- Axle of a centrifuge's lid hinge. Each lid has two hinges, so 4,000 are needed a year.
- Datum: the hinge's middle, measured along its axis.
- Fixed bracket: two 2 mm steel ears, outer faces at ±19.3 mm, holes 5.1 mm.
- Lid arm: two 2 mm ears just inside them, outer faces at ±17 mm, holes 5.1 mm. It swings 80 degrees.
- A torsion spring of 8.2 mm inside diameter lies around the axle between the arm's ears and must stay free.
- The hinge sits in a plastic trough with walls at ±23.2 mm. It is put together before it goes in, from one side.
- Spills drain through the trough, and it is wiped with 70% ethanol.
- Worst load: 50 N of hand force pushes the open lid against its stop, 290 mm from the axis. The stop acts 9 mm from the axis. Assume that one hinge takes it all.

The stop's short lever sets the load: 50 x 290 / 9 = 1,600 N on one hinge, or 800 N at each end of the pin. The middles of neighbouring ears are 2.3 mm apart, so the pin bends with 800 x 2.3 = 1,840 N mm. At 5 mm diameter that is 1,840 / 12.3 = 150 MPa, below the 190 or so at which 303 stainless starts to yield.

Stainless steel needs no plating that would wear off in the holes, and it stands the wet trough. Grade 303 cuts freely, and the pin is turned from bar.

An 8 mm head, 1.5 mm thick, stops it at one side. At the other, a groove 4 mm in diameter and 0.8 mm wide takes a standard retaining clip, so the pin slides in from one side and needs no riveting. The groove starts 39.2 mm from the head, 0.6 mm beyond the bracket, so the clip doesn't pinch the ears. Head and tail both clear the trough's walls. A 0.4 mm chamfer leads the pin through the four holes.

CAD program (FreeCAD, mm):

```python
"""Hinge pin. Its axis is z; z = 0 is the underside of the head, 19.3 mm from the hinge's middle."""

import FreeCAD as App
import Part
from FreeCAD import Vector

PIN_D = 5
BRACKET_W = 38.6
PIN_HEAD_D, PIN_HEAD, PIN_GRIP, CLIP_SLOT, PIN_END = 8, 1.5, BRACKET_W + 0.6, 0.8, 2.4

pin = Part.makeCylinder(PIN_D / 2, PIN_GRIP + PIN_END)
top = [e for e in pin.Edges if e.CenterOfMass.z > PIN_GRIP + PIN_END - 0.01]
pin = pin.makeChamfer(0.4, top)
pin = pin.fuse(Part.makeCylinder(PIN_HEAD_D / 2, PIN_HEAD, Vector(0, 0, -PIN_HEAD)))

# DIN 6799 groove
groove = Part.makeCylinder(PIN_D / 2 + 1, CLIP_SLOT, Vector(0, 0, PIN_GRIP))
groove = groove.cut(Part.makeCylinder((PIN_D - 1) / 2, CLIP_SLOT, Vector(0, 0, PIN_GRIP)))
pin = pin.cut(groove)

result = pin.removeSplitter()
Part.show(result)
```
